Two feelers reach forward beside the fangs of a hairy toy tarantula; they don't move. Design one that serves on either side, 200,000 a year.

It is held where the two body shells meet, 20 mm above the floor, 57.5 mm ahead of the axle and 23.5 mm from the centre line, pointing 3° outward. Closed, the shells form an oval hole there, 8 mm wide and 7 mm high, in a wall that leans 3° each way from the seam, 1.2 mm thick below it and 1 mm above. Behind the wall there is room 10.5 mm wide and 13 mm high. The assembler lays the feeler in the lower half before closing, without glue.

It should arch like a real limb, stand 60 to 90 mm out of the body and stay off the floor. The fangs extend 16 mm from the centre line. Children will pull it and fall on it, so it must give way, and it should weigh next to nothing.

Soft and light means hollow: blown PVC with a 0.5 mm wall, which folds under a child and springs back. Flock gives it hair.

The shells close round it, so the root can be bigger than the hole. An oval neck of 8 by 7 mm fills the opening, and behind the wall a bead of 10 by 9 mm, 3 mm long, stops it pulling out. The oval keeps the arch upright. Outside, the root is cut flat and sits close against the body, hiding the hole.

From there the limb rises 16 mm to a knee and comes down to a foot about 75 mm out, 17 mm above the floor. It is 11.5 to 14.5 mm thick, which leaves a gap to the fang.

The arch lies in one upright plane and is the same on both sides of it. That plane is the mould's parting, and it lets one piece serve left and right.

CAD program (CadQuery, mm):

```python
"""Palp. The origin is the middle of the hole, at the seam on the wall's outer face; x points out of the body and z up."""

import math
import cadquery as cq

WALL = 1.2
SOCKET_LEAN = 3
LIMB_WALL = 0.5  # blown hollow
PALP = ((3, 0, 0.5, 13), (11, 0, 9, 14.5), (21, 0, 15, 14), (32, 0, 16, 13), (44, 0, 12.5, 12), (53, 0, 8, 11.5), (61, 0, 4.5, 11.5), (69, 0, 3, 11.5))
PALP_NECK, PALP_BEAD, PALP_BEAD_LENGTH, PALP_PLAY = (8, 7), (10, 9), 3, 0.05  # trapped between the shells


def polar(radius, angle):
    return radius * math.cos(math.radians(angle)), radius * math.sin(math.radians(angle))


def between(xs, values, x):
    """The value at x on a smooth curve that passes through the given ones and never overshoots them."""
    rates = [(b - a) / (q - p) for a, b, p, q in zip(values, values[1:], xs, xs[1:])]
    slopes = [rates[0], *(2 * p * q / (p + q) if p * q > 0 else 0 for p, q in zip(rates, rates[1:])), rates[-1]]
    k = sum(x >= mark for mark in xs[1:-1])
    step = xs[k + 1] - xs[k]
    t = (x - xs[k]) / step
    return (1 - t) ** 2 * ((1 + 2 * t) * values[k] + t * step * slopes[k]) + t * t * ((3 - 2 * t) * values[k + 1] + (t - 1) * step * slopes[k + 1])


def dome(radius):
    """Sections (along, radius) of a half ball, from its rim to its tip."""
    return [polar(radius, a) for a in (74, 58, 43, 28, 14)]


def limb_body(stations, heading, root, inset):
    """A limb through stations (x, y, z, thickness) with a domed tip; root: its sections before the first station."""
    points = [cq.Vector(*s[:3]) for s in stations]
    line = cq.Edge.makeSpline(points, tangents=[heading, (points[-1] - points[-2]).normalized()])
    length = line.Length()
    chords = [0]
    for a, b in zip(points, points[1:]):
        chords.append(chords[-1] + (b - a).Length)
    marks = [length * chord / chords[-1] for chord in chords]
    radii, count = [s[3] / 2 - inset for s in stations], round(length / 3)
    steps = [length * ((1 - math.cos(k * math.pi / count)) / 8 + 0.75 * k / count) for k in range(count + 1)]
    profile = [*root, *((s, between(marks, radii, s)) for s in steps), *((length + s, r) for s, r in dome(radii[-1]))]
    sections = []
    for s, radius in profile:
        on = min(max(s / length, 0), 1)
        way = line.tangentAt(on)
        plane = cq.Plane(line.positionAt(on) + way * (s - on * length), xDir=(0, 1, 0), normal=way)
        ring = [plane.toWorldCoords(polar(radius, a)) for a in range(0, 361, 30)]
        rate = plane.yDir * (radius * math.pi / 6)
        sections.append(cq.Wire.assembleEdges([
            cq.Edge.makeSpline(ring[k:k + 7], tangents=[rate * sense, rate * -sense], parameters=list(range(7)), scale=False)
            for k, sense in ((0, 1), (6, -1))
        ]))
    return cq.Solid.makeLoft(sections)


def palp_form(inset, more):
    """A palp as a solid, inset from the skin: flat at its root, with an oval neck and a bead behind the socket's wall."""
    bead_from = -WALL - PALP_PLAY - PALP_BEAD[1] / 2 * math.tan(math.radians(SOCKET_LEAN))
    bead_to = bead_from - PALP_BEAD_LENGTH
    heading = (cq.Vector(*PALP[1][:3]) - cq.Vector(*PALP[0][:3])).normalized()
    root = [(-s, r) for s, r in reversed(dome(PALP[0][3] / 2 - inset))]
    behind = cq.Workplane("YZ", origin=(PALP_PLAY + 0.4 + inset, 0, 0)).rect(60, 60).extrude(-30)
    neck = (
        cq.Workplane("YZ", origin=(bead_to, 0, 0))
        .ellipse(*(size / 2 - inset for size in PALP_NECK))
        .extrude(PALP[0][0] - bead_to)
    )
    bead = (
        cq.Workplane("YZ", origin=(bead_from - inset, 0, 0))
        .ellipse(*(size / 2 - inset for size in PALP_BEAD))
        .extrude(-(PALP_BEAD_LENGTH - inset + more))
    )
    return cq.Workplane(obj=limb_body(PALP, heading, root, inset)).cut(behind).union(neck).union(bead)


result = palp_form(0, 0).cut(palp_form(LIMB_WALL, 1))
```
